- Forms the roof and both sides of the box that shields the connectors behind a robot's base.
- Datum: x runs back from the front frame's rear face, z up from the box's underside; y is measured from the middle.
- Front frame ends at x = 0 and the rear frame begins at x = 176.3 mm. Both are 326 wide and 149 high, with 3 mm outside corners.
- Floor sheet: 1.5 mm thick, 326 wide, underside at z = 0, between the frames.
- All four pieces are joined for good and must keep out splash and dust (IP54).
- A hand's pull on the cables passes from the rear frame through this piece to the front one.
- Yearly need: 400.

Three separate walls would need two long corner seams, each a possible leak. One strip of 1.5 mm DC01 with two bends avoids both.

The strip is 176.3 mm long, to fill the space between the frames. Outside it is 326 mm wide. An inside bend radius of 1.5 mm gives 3 mm outside, which matches the frames' upper corners, so the weld follows one line over the roof and down both sides. At the two lower corners the legs and the floor sheet meet square and stand 1.2 mm outside the frames' rounding, and the weld must close that step too. The legs end at z = 1.5 mm and stand on the edges of the floor sheet. That makes each leg 147.5 mm high and leaves a straight seam along the bottom.

It has no holes. Laser cutting and a press brake need no tool of its own, and powder coating follows the welding so that the seams are covered too.

The model, in build123d:

```python
"""Box hood, drawn in the robot's place: the brief's x = 0 lies at x = 300.1 here, and its z = 0 at z = 6."""

import math
from build123d import *

SHEET, BEND_R, FRAME, PLATE = 1.5, 1.5, 3, 5  # PLATE takes threads
GASKET = 2.5
FLAT_SEAL = 1.6
NECK_X = (200, 288)
PLATE_X = NECK_X[1] + GASKET
PLATE_FACE = PLATE_X + PLATE
BOX_SPAN = (-163, 163, 6, 155)
BOX_END = 486
BOX_X = (PLATE_FACE + FLAT_SEAL + FRAME, BOX_END - FRAME - FLAT_SEAL - PLATE)
WAYS = {"X": Vector(1, 0, 0), "Y": Vector(0, 1, 0), "Z": Vector(0, 0, 1)}
CUT = Mode.SUBTRACT


def outline(*corners):
    """A sketch through corners (u, v) or (u, v, radius)."""
    points, turns = [Vector(*c[:2]) for c in corners], []
    for k, (corner, here) in enumerate(zip(corners, points)):
        back, on = (points[k - 1] - here).normalized(), (points[(k + 1) % len(points)] - here).normalized()
        r, half = corner[2] if len(corner) > 2 else 0, math.radians(back.get_angle(on)) / 2
        if r and half < math.pi / 2 - 1e-6:
            turns.append([here + back * (r / math.tan(half)), here + (back + on).normalized() * (r / math.sin(half) - r), here + on * (r / math.tan(half))])
        else:
            turns.append([here])
    with BuildSketch() as sketch:
        with BuildLine():
            for before, turn in zip(turns[-1:] + turns, turns):
                if (turn[0] - before[-1]).length > 1e-6:
                    Line(before[-1], turn[0])
                if len(turn) > 1:
                    ThreePointArc(*turn)
        make_face()
    return sketch.sketch


def across(axis, level):
    return {"X": Plane.YZ.offset(level), "Y": Plane.XZ.offset(-level), "Z": Plane.XY.offset(level)}[axis]


def prism(axis, sketch, start, end, mode=Mode.ADD):
    """Extrudes a sketch along an axis, from one level to another."""
    return extrude(across(axis, min(start, end)) * sketch, abs(end - start), dir=WAYS[axis], mode=mode)


def beside(path, by, closed=False):
    """The corners of a line that runs so far to the left of a path."""
    points = [Vector(*c[:2]) for c in path]
    sides = [(b - a).normalized().rotate(Axis.Z, 90) for a, b in zip(points, points[1:] + points[:closed])]
    pairs = zip(sides[-1:] + sides, sides) if closed else zip(sides[:1] + sides, sides + sides[-1:])
    return [((moved := p + (a + b) * (by / (1 + a.dot(b)))).X, moved.Y) for p, (a, b) in zip(points, pairs)]


def turns_left(path, k):
    (a, b), (c, d), (e, f) = path[k - 1][:2], path[k][:2], path[(k + 1) % len(path)][:2]
    return (c - a) * (f - d) > (d - b) * (e - c)


def strip(path, t=SHEET, r=BEND_R):
    """The section of a bent strip whose metal lies to the left of a path."""
    ends = (0, len(path) - 1)
    right = [(*c, 0 if k in ends else r + t * turns_left(path, k)) for k, c in enumerate(path)]
    left = [(*c, 0 if k in ends else r + t * (not turns_left(path, k))) for k, c in enumerate(beside(path, t))]
    return outline(*right, *left[::-1])


def wall(axis, path, start, end, *windows, t=SHEET, r=BEND_R):
    """A bent strip; each window is (axis, sketch, from, to)."""
    with BuildPart() as part:
        prism(axis, strip(path, t, r), start, end)
        for window in windows:
            prism(*window, CUT)
    return part.part


BOX_HOOD = [(BOX_SPAN[1], BOX_SPAN[2] + SHEET), (BOX_SPAN[1], BOX_SPAN[3]), (BOX_SPAN[0], BOX_SPAN[3]), (BOX_SPAN[0], BOX_SPAN[2] + SHEET)]

result = wall('X', BOX_HOOD, *BOX_X)
```
